- Joins a robot's square forearm to its round, turning wrist and encloses the gears between them.
- Datum: centre of the forearm's end face (186 square); z forward, in mm.
- Bearing block on that face: 168 square, 32 corner radius, 57 deep; M5 threads at z 12, ±32 from the middle of each side; grease channels open at y ±88, from z 15.
- Gears: 129 across, up to z 108; three pinions reach 95 from the axis at the corners.
- Wrist bearing: 120 × 136 × 8, at z 118 to 126, fitted from behind with a 158 mm clamp ring and eight M4 on a 147 circle.
- Its 125 mm neck turns in a 125 × 140 × 7 lip seal. The wrist's 154 mm body starts at z 156.
- Zeroing: with the robot parked, a two-pin gauge enters 4 mm holes on top, at z 146 in the adapter and z 163 in the wrist.
- Accessories: three M4 holes, plugged when not in use, along the upper right corner seen from behind, at z 27, 48 and 70.
- Peaks: 250 N m tilting, 200 N m about the axis.
- Overspray, solvent wiping. 80 a year.

The outside must change from square to round within 155 mm, with a hollow to match. Milled from solid, most of the block would become chips. So it is sand-cast in A356 and machined only at its seats.

The rear is 184 mm square, just inside the forearm's outline, and the nose is 154 mm round, flush with the wrist. The surface between them is smooth, so overspray wipes off.

A machined skirt slips over the bearing block and centres the adapter. Eight countersunk M5 screws hold it from the sides. The square hollow runs on past the gears, because the pinions reach into its corners.

Next comes a bulkhead with the bearing's seat. It is 7.7 mm deep for an 8 mm ring, so the clamp ring presses on the bearing and not on the casting. The seal sits in the nose. Two M10 side holes lead to the grease channels.

CAD program (CadQuery, mm):

```python
"""Wrist adapter. z runs forward along the wrist's axis; the forearm's end face, the brief's datum, lies at z = -260."""

from math import cos, hypot, radians, sin, tan
import cadquery as cq

FORE_LENGTH = 1345
DRAFT, STOCK = 1, 3  # degrees on castings; machining stock
PLAY = 0.04
LEAD_IN, NIP = 0.8, 0.3  # the chamfer of a milled seat; air under a piece that clamps a bearing, so that it bears on the ring alone
PITCH = {4: 0.7, 10: 1.5}
TAP_DRILL = {4: 3.3, 10: 8.5}
CLEARANCE = {5: 5.5}
SUNK_HEAD, DRILL_POINT = 2.24, 140


def polar(r, angle):
    return r * cos(radians(angle)), r * sin(radians(angle))


def radial(r, angle, z, aside=0):
    (x, y), (dx, dy) = polar(r, angle), polar(aside, angle + 90)
    return cq.Plane((x + dx, y + dy, z), (0, 0, 1), (*polar(1, angle), 0))  # it faces away from z


def ring(r, count, start=0):
    return [polar(r, start + 360 * k / count) for k in range(count)]


def section(z, half, r):
    """A rounded square across z, two sides of which fall away from the parting by the draft."""
    lean = tan(radians(DRAFT))
    x = half - r
    y = half - lean * x - r * hypot(1, lean)
    (mx, my), (ex, ey) = polar(r, (90 - DRAFT) / 2), polar(r, 90 - DRAFT)
    mx, my, ex, ey = x + mx, y + my, x + ex, y + ey
    return (
        cq.Workplane(cq.Plane((0, 0, z), (0, 1, 0), (0, 0, 1)))
        .moveTo(0, -half)
        .lineTo(ex, -ey)
        .threePointArc((mx, -my), (half, -y))
        .lineTo(half, y)
        .threePointArc((mx, my), (ex, ey))
        .lineTo(0, half)
        .lineTo(-ex, ey)
        .threePointArc((-mx, my), (-half, y))
        .lineTo(-half, -y)
        .threePointArc((-mx, -my), (-ex, -ey))
        .close()
        .val()
    )


def rounded(size, r):
    return cq.Sketch().rect(size, size).vertices().fillet(r)


def revolved(points):
    """The solid that (diameter, z) points enclose about z."""
    return cq.Workplane("XZ").polyline([(d / 2, z) for d, z in points]).close().revolve(360, (0, 0, 0), (0, 1, 0))


def bit(wall, d, depth, point=DRILL_POINT):
    """A hole's tool, with z pointing out of the hole."""
    return revolved([(0, 2), *wall, (d, -depth), (0, -depth - d / 2 / tan(radians(point / 2)))])


def tapped(size, depth):
    d = TAP_DRILL[size]
    return bit([(size, 2), (size, -depth), (d, -depth)], d, depth + 2 * PITCH[size])


def countersunk(size, thick):
    d, sink = CLEARANCE[size], SUNK_HEAD * size
    return bit([(sink + 4, 2), (d, (d - sink) / 2)], d, thick + 1)


FORE_TO = 1085
FORE_HALF = 93
CARRIER_FROM = FORE_TO - FORE_LENGTH
CARRIER_THICK, CARRIER, CARRIER_R = 57, 168, 32
CARRIER_TO = CARRIER_FROM + CARRIER_THICK
BEARING_D = 136  # crossed-roller ring RA 12008
SKIRT_Z = CARRIER_FROM + 12

SEAM, ROLL_BEARING_Z, WRIST_D = -105, -142, 154
ADAPTER_ROWS = [(CARRIER_FROM - STOCK, FORE_HALF - 1, 38), (-152, 89, 36), (-141, 87.5, 40), (-128, 82.5, 58), (-115, 78.5, 73), (SEAM + STOCK, WRIST_D / 2, WRIST_D / 2 - 0.5)]
ROLL_RING_SPOTS, PLUG_Z = ring(73.5, 8, 22.5), CARRIER_FROM + 21

# skin
sections = [section(*row) for row in ADAPTER_ROWS]
skin = cq.Workplane(obj=cq.Solid.makeLoft(sections[:2])).union(cq.Workplane(obj=cq.Solid.makeLoft(sections[1:])))

# rear face and nose
body = skin.intersect(
    cq.Workplane(origin=(0, 0, CARRIER_FROM)).box(200, 200, SEAM - CARRIER_FROM, centered=(True, True, False))
)

# room
room = (
    cq.Workplane(origin=(0, 0, CARRIER_FROM - 10))
    .placeSketch(rounded(CARRIER - 2 * STOCK, CARRIER_R - STOCK))
    .extrude(ROLL_BEARING_Z - STOCK - CARRIER_FROM + 10)
)
body = body.cut(room)

# skirt, with its lead-in
skirt_size, skirt_r = CARRIER + 2 * PLAY, CARRIER_R + PLAY
skirt = (
    cq.Workplane(origin=(0, 0, CARRIER_FROM))
    .placeSketch(rounded(skirt_size, skirt_r))
    .extrude(CARRIER_THICK + 1)
)
lead_in = (
    cq.Workplane(origin=(0, 0, CARRIER_FROM + LEAD_IN - 1))
    .placeSketch(
        rounded(skirt_size + 2, skirt_r + 1),
        rounded(skirt_size, skirt_r).moved(cq.Location((0, 0, 1))),
    )
    .loft(ruled=True)
)
body = body.cut(skirt).cut(lead_in)

# bulkhead, bearing seat, neck bore and seal seat
bulkhead_z, seat_d = ROLL_BEARING_Z + NIP, BEARING_D + PLAY
bore = revolved([
    (0, ROLL_BEARING_Z - 8),
    (160, ROLL_BEARING_Z - 8),
    (160, bulkhead_z),
    (seat_d + 2 * LEAD_IN, bulkhead_z),
    (seat_d, bulkhead_z + LEAD_IN),
    (seat_d, ROLL_BEARING_Z + 8),
    (130, ROLL_BEARING_Z + 8),
    (130, SEAM - 7),
    (140, SEAM - 7),
    (140, SEAM - LEAD_IN),
    (142, SEAM - LEAD_IN + 1),
    (0, SEAM - LEAD_IN + 1),
])
body = body.cut(bore)

HOLES = [
    (tapped(4, 10), [cq.Plane((x, y, bulkhead_z), (1, 0, 0), (0, 0, -1)) for x, y in ROLL_RING_SPOTS]),
    # one of a pair across a joint: a two-pin gauge enters both only in the parked pose, and so masters the axis
    (bit([(4, 2)], 4, 5.5, point=118), [radial(79, 180, SEAM - 9)]),
    (countersunk(5, 8), [radial(91, a, SKIRT_Z, aside) for a in (0, 90, 180, 270) for aside in (-32, 32)]),
    (tapped(10, 12), [radial(92, a, PLUG_Z) for a in (-90, 90)]),
    (tapped(4, 13), [radial(113, -135, z) for z in (-233, -212, -190)]),  # they blank the holes for accessories
]
for tool, planes in HOLES:
    for plane in planes:
        body = body.cut(cq.Workplane(obj=tool.val().moved(plane.location)))

result = body
```
